We need the navy piece that ends the right side of a toy's cream body, next to the opening for its dust cup. Datum: body centre at floor level, x forward, y to the left, mm.

It butts against both body shells on an upright plane through (52.7, −42), turned 11.5° from square. The shells' outside there is a drum of radius 85 with its top at about z 49.7 and its underside at z 4. The base offers a tower at (46.5, −56) with its top at z 33; a boss of the top shell ends above it at z 35, and a 2.6 screw joins the two. In front of them the top shell's wall has an opening at least 8.4 wide, centred on y −56, from the seam at z 26.5 up to z 35.1. Below it stands the base's wall, 1.5 thick at the seam. The base also has a socket at the foot: y −45.85 to −52.15, from x 51.05 forward, up to z 5.75 and open below. The cup slides out along x, and its widest point is 41.2 from the centre line.

Children pull at it with 67 N. 100,000 a year.

The 2 mm gap between tower and boss is a ready clamp, so a tab reaches back into it and the body's own screw passes through. No extra fastener is needed. At the hole the tab has about 5.1 × 1.9 mm left, so a 67 N pull straight forward at its height gives 7 MPa. Pulled at the foot, 30 mm lower, the corner levers on its top edge, 14 mm above the tab: 67 × 44 / 14 = 211 N, or 22 MPa, about half of what ABS bears. A 6 mm wide key in the base's socket keeps the foot from swinging sideways.

A plain tab would not bear 67 N downward. The socket is open below, so the tab alone would carry that pull, over about 10 mm from the tower's edge to the corner's outer wall: 67 × 10 / 2 = 335 N mm on a section of 8 × 2 mm is 63 MPa, and ABS yields at about 40. So the tab has two ribs under it, 1.2 mm thick, 6.3 mm deep and 6 mm apart, from the outer wall back to x 53. They fit through the top shell's opening and draw with the rest. They end 0.1 mm above the base's wall, which then takes the pull in place of the tab: 67 / (2 × 1.1 × 1.5) = 20 MPa under their feet, where the draft leaves them 1.1 mm thick. The rib nearer the cup has the longer way from there to the outer wall, 10 mm. With half the pull it bends with 67 / 2 × 10 = 335 N mm; together with its half of the tab it has a section modulus of about 20 mm³, so that is 17 MPa.

I mould it in navy ABS, coloured through, as a hollow with 1.8 mm walls that is open toward the shells. It then draws straight to the front. Only the screw hole lies across that pull, and it takes one slide.

The inner face stands at least 41.7 mm from the centre line, 0.5 mm clear of the passing cup. The outside carries on the drum's curve, rounds over to the front at 12 mm and is bevelled along its edges. The front also has a shallow upright recess.

CAD program (build123d, mm):

```python
"""Corner right."""

from functools import cache
from math import cos, hypot, radians, sin, sqrt, tan
from build123d import *

WALL = 1.6  # shells and lid
DRAFT = 1
RIB_DRAFT = 0.6
BODY_R = 85
SEAM_Z = 26.5  # where top shell and base meet
CROWN_Z, CROWN_R = 54, 530
SHOULDER_R = 84.5
FOOT_R = 84
APRON_Z = 4  # underside of the body's front
APRON_TOP = APRON_Z + WALL
BAY_R = 41.6
JOINT_X, JOINT_Y, JOINT_ANGLE = 52.7, 42, 11.5  # plane on which a corner meets the shells
CORNER_X, CORNER_ROUND, CORNER_FALL, CORNER_WALL = 67.6, 12, 5.7, 1.8
CORNER_BEVEL, CORNER_EDGE, CORNER_FOOT = 2.9, 1.2, 1.2
NICHE_Y, NICHE_Z, NICHE_L, NICHE_W, NICHE_DEPTH = 45.4, 30, 13.5, 3.2, 0.8
CORNER_TAB_Z, CORNER_TAB_T, CORNER_TAB_W = 33, 2, 8
CORNER_RIB_X, CORNER_RIB_T, CORNER_RIB_PITCH = 53, 1.2, 6  # ribs under the tab: they rest on the base's wall when the corner is pulled down
KEY_X, KEY_Y, KEY_W = 51.2, 49, 6  # keys a corner's foot into the base
CLEAR_D = 2.9
CASE_SCREWS = [(x, side * y) for x, y in ((46.5, 56), (-24, 72), (-68, 35)) for side in (1, -1)]
TOWER_Z = CORNER_TAB_Z + CORNER_TAB_T
CUT, KEEP = Mode.SUBTRACT, Mode.INTERSECT


def lean(height, draft=DRAFT):
    return abs(height) * tan(radians(draft))


def crown(r):
    return CROWN_Z - CROWN_R + sqrt(CROWN_R**2 - r**2)


def off_axis(edge):
    return hypot((edge @ 0.5).X, (edge @ 0.5).Y)


def drafted(sketch, z0, z1, draft=DRAFT):
    with BuildPart() as feature:
        extrude(sketch, abs(z1 - z0), dir=(0, 0, 1), taper=draft)
        if z1 < z0:
            mirror(about=Plane.XY, mode=Mode.REPLACE)
    return feature.part.moved(Pos(0, 0, z0))


def block(x0, x1, y0, y1, z0, z1, draft=DRAFT, r=0):
    with BuildSketch() as plan:
        with Locations(((x0 + x1) / 2, (y0 + y1) / 2)):
            Rectangle(abs(x1 - x0), abs(y1 - y0))
        if r:
            fillet(plan.vertices(), r)
    return drafted(plan.sketch, z0, z1, draft)


def outline(points):
    """A polygon; a third number rounds that corner."""
    with BuildSketch() as plan:
        Polygon(*[p[:2] for p in points], align=None)
        for x, y, radius in (p for p in points if len(p) == 3):
            fillet(plan.vertices().sort_by_distance((x, y, 0))[0], radius)
    return plan.sketch


def turned(*points, at=(0, 0)):
    """A section (r, z) revolved about an upright axis."""
    with BuildPart() as feature:
        with BuildSketch(Plane.XZ):
            add(outline(points))
        revolve(axis=Axis.Z)
    return feature.part.moved(Pos(*at))


def pillar(at, d, z0, z1, draft=DRAFT):
    return turned((0, z0), (d / 2, z0), (d / 2 - lean(z1 - z0, draft), z1), (0, z1), at=at)


def corner_key(play, bottom):
    return block(KEY_X - play, JOINT_X + 5, KEY_Y - KEY_W / 2 - play, KEY_Y + KEY_W / 2 + play, bottom, APRON_TOP + play, 0)


def behind_corner():
    """Faces the shells."""
    return Plane((JOINT_X, JOINT_Y, 0), z_dir=(-cos(radians(JOINT_ANGLE)), sin(radians(JOINT_ANGLE)), 0))


@cache
def corner_form(inset=0):
    """Carries on the drum's wall and crown, rounded to the front and bevelled along both edges."""
    front, back, fall = CORNER_X - inset, JOINT_X - 6, tan(radians(CORNER_FALL))
    top = crown(hypot(JOINT_X, JOINT_Y)) - inset
    with BuildPart() as form:
        with BuildSketch(Plane.XZ.offset(-JOINT_Y)) as side:
            Polygon((back, -5), (front, -5), (front, top - (front - JOINT_X) * fall), (back, top + (JOINT_X - back) * fall), align=None)
            fillet(side.vertices().group_by(Axis.X)[-1].sort_by(Axis.Y)[-1], CORNER_ROUND - inset)
        extrude(amount=35, dir=(0, 1, -fall), both=True)
        with BuildSketch(Plane.XZ):
            with BuildLine():
                ends = (FOOT_R - 0.3 - inset, 0), (SHOULDER_R - 0.3 - inset, CROWN_Z)
                ThreePointArc(ends[0], (BODY_R - 0.1 - inset, SEAM_Z), ends[1])
                Polyline(ends[0], (0, 0), (0, CROWN_Z), ends[1])
            make_face()
        revolve(axis=Axis.Z, mode=KEEP)
        with BuildSketch(Plane.YZ.offset(back)):
            with Locations((BAY_R + 0.1 + inset, APRON_Z - 0.1 + inset)):
                Rectangle(60, 60, align=Align.MIN)
        extrude(amount=30, taper=RIB_DRAFT, mode=KEEP)
        upper = [e for e in form.edges() if (e @ 0.5).X > back + 1 and (e @ 0.5).Z > APRON_Z + 3]
        chamfer([e for e in upper if off_axis(e) > FOOT_R - 1 - inset], CORNER_BEVEL - 0.5 * inset)
        if not inset:
            chamfer([e for e in form.edges() if (e @ 0.5).X > back + 1 and (e @ 0.5).Z > APRON_Z + 3 and (e @ 0.5).Y < BAY_R + 1], CORNER_EDGE)
            with BuildSketch(Plane.XZ):  # the front is cut back at its foot
                Polygon((front - 3 * CORNER_FOOT, APRON_Z - CORNER_FOOT), (front + CORNER_FOOT, APRON_Z - CORNER_FOOT), (front + CORNER_FOOT, APRON_Z + 1.6 * CORNER_FOOT), align=None)
            extrude(amount=-BODY_R, mode=CUT)
    return form.part


@cache
def make_corner_left():
    x, y = CASE_SCREWS[0]
    with BuildPart() as corner:
        add(corner_form())
        split(bisect_by=behind_corner(), keep=Keep.BOTTOM)
        add(corner_form(CORNER_WALL), mode=CUT)
        with BuildSketch(Plane.YZ.offset(CORNER_X)):
            with Locations((NICHE_Y, NICHE_Z)):
                SlotOverall(NICHE_L, NICHE_W, rotation=90)
        extrude(amount=-NICHE_DEPTH, mode=CUT)
        add([corner_tab(), corner_key(0, APRON_Z + 0.1)])
        add(pillar((x, y), CLEAR_D, CORNER_TAB_Z - 1, TOWER_Z + 1, 0), mode=CUT)
    return corner.part


def corner_tab():
    """Reaches back between a tower of the base and a boss of the top shell."""
    x, y = CASE_SCREWS[0]
    tail, reach = x - CORNER_TAB_W / 2, CORNER_X - x + CORNER_TAB_W / 2
    with BuildPart() as tab:
        with BuildSketch(Plane.YZ.offset(tail + reach)):
            with Locations((y, CORNER_TAB_Z + CORNER_TAB_T / 2)):
                Rectangle(CORNER_TAB_W + 0.4, CORNER_TAB_T + 2 * lean(CORNER_X - x, RIB_DRAFT) - 0.06)
        extrude(amount=-reach, taper=RIB_DRAFT)
        with BuildSketch(Plane.YZ.offset(CORNER_X)):  # ribs: their draft lifts them 0.1 mm clear of the base's wall
            with Locations((y, SEAM_Z - 0.03)), GridLocations(CORNER_RIB_PITCH, 0, 2, 1):
                Rectangle(CORNER_RIB_T + 0.2, CORNER_TAB_Z + 1 - SEAM_Z, align=(Align.CENTER, Align.MIN))
        extrude(amount=CORNER_RIB_X - CORNER_X, taper=RIB_DRAFT)
        add(corner_form(CORNER_WALL / 2).fuse(block(tail - 1, JOINT_X, y - 6, y + 6, 25, 40, 0)), mode=KEEP)
    return tab.part


with BuildPart() as corner:
    add(make_corner_left())
    mirror(about=Plane.XZ, mode=Mode.REPLACE)

result = corner.part
```
